- Keeps dust out of a microphone's 0.7 mm sound hole while letting speech through.
- Datum: the board's face at the hole. The part lies on a 0.1 mm layer of double-sided adhesive film, 4.4 mm across, that is open for 1.8 mm over the hole.
- Above it a soft seal presses down with a round bead, 3.2 mm across at its root, round a 1.7 mm duct. The seal's flat underside is 0.35 mm above the board.
- No sound may leak sideways under the bead.
- The board's nearest edge is 2.4 mm from the hole's centre.
- Indoor air and household dust; 20,000 a year, placed by hand.

Sound must pass and dust must not, which calls for acoustic polyester cloth. At 0.1 mm thick it lies 0.2 mm above the board on its layer, so the seal's underside stays 0.15 mm clear and only the bead presses on it.

The disc is 4.4 mm across. It reaches 0.6 mm beyond the bead's root all round, so a piece placed slightly off centre is still fully under the bead. It also stays 0.2 mm inside the board's edge.

The cloth is bare, without adhesive of its own. Over the 1.8 mm opening the weave stays free for sound; under the bead, the adhesive below fills it and closes the sideways leak. A plain disc is die-cut and has no direction to get wrong.

CAD program (FreeCAD, mm):

```python
"""Microphone mesh. z = 0 is its underside, 0.1 above the board's face."""

import FreeCAD as App
import Part
from FreeCAD import Vector

MESH_D = 4.4
MESH_T = 0.1

result = Part.makeCylinder(MESH_D / 2, MESH_T)
Part.show(result)
```
